A flat lever clamps the microplate and turns in a shallow bed in the dispenser's deck. Please design the pivot that guides it and stops anyone lifting it out.

Measured down from the lever's underside:
- The lever is 3 mm thick, above the datum, with a reamed 3 mm H7 hole. Nothing may stand above its top, since plates and cloths pass there.
- The deck's web reaches from 0 to 4.4 mm. Its slot is 4.9 mm long and 4.1 wide; the pivot must slide along it and turn freely.
- A tray's edge lies 14.4 mm down.

The lever swings 8.5°. Spring and hand together push the pivot sideways with 16 N at most. Ethanol and diluted bleach run through the slot. We need 300 a year.

The pin must turn with the lever, slide in the deck and hold from below. One turned piece with three steps does that. It is of stainless 316. Stainless 303 cuts better, but its sulphides let bleach pit it, most of all in the narrow gaps of the slot and the press seat. The molybdenum in 316 resists that far better, as long as the bleach is rinsed out after use. 316 turns more slowly, which matters little at 300 a year.

The top step is 3.02 mm and presses into the lever's H7 hole. It is 3 mm long, so it ends flush. The journal is 3.95 mm, which leaves 0.15 across the 4.1 slot and 0.95 along it. At 4.7 mm it is 0.3 longer than the web, so the lever stays free when the pin is driven home. An 8 mm collar, 1 mm thick, is wider than the slot's length and keeps the lever down.

With 16 N at the journal's far end, the 3.02 step sees 16 x 4.7 / 2.7 = 28 MPa, which is low for 316: it yields at about 200.

Journal and press seat are turned in one set-up, so they run true to each other. The pin goes in from below, after the lever is in its bed.

The part in build123d (millimetres):

```python
"""Lever pin, of stainless 316. z = 0 is the collar's lower face, 5.7 below the lever's underside, and z runs up."""

from build123d import *

DOWN = (0, 0, -1)
RIGHT = (1, 0, 0)
REAR = (0, 1, 0)
STANDING, HANGING = (Align.CENTER, Align.CENTER, Align.MIN), (Align.CENTER, Align.CENTER, Align.MAX)
TIGHT = {3: 0.02, 5: 0.025}  # press fits of turned pins in H7 seats
LEVER_T = 3
JOURNAL = (3.95, 4.7)  # diameter and length; the collar below it keeps the lever down
LEVER_PIN = [(8, 1), JOURNAL, (3 + TIGHT[3], LEVER_T)]
KEY, KEY_DEEP, TURN_CHAMFER = 2.5, 2, 0.3


def facing(way, points, level=None):
    """Places on a face that looks that way; the level completes points that are given in the face."""
    axis = [abs(part) for part in way].index(1)
    spots = [point if level is None else (*point[:axis], level, *point[axis:]) for point in points]
    return [Plane(spot, x_dir=REAR if axis == 0 else RIGHT, z_dir=way).location for spot in spots]


def bore(d, depth):
    Cylinder(d / 2, depth, align=HANGING, mode=Mode.SUBTRACT)


steps = LEVER_PIN
key = False

with BuildPart() as pin:
    level = 0
    for d, length in steps:
        with Locations((0, 0, level)):
            Cylinder(d / 2, length, align=STANDING)
        level += length
    rims = pin.edges().filter_by(GeomType.CIRCLE).group_by(Axis.Z)
    chamfer(rims[0] + rims[-1], TURN_CHAMFER)
    if key:
        with BuildSketch():
            RegularPolygon(KEY / 2, 6, major_radius=False)
        extrude(amount=KEY_DEEP, mode=Mode.SUBTRACT)
        with Locations(facing(DOWN, [(0, 0, 0)])):
            bore(KEY, KEY_DEEP + 0.3)

result = pin.part
```
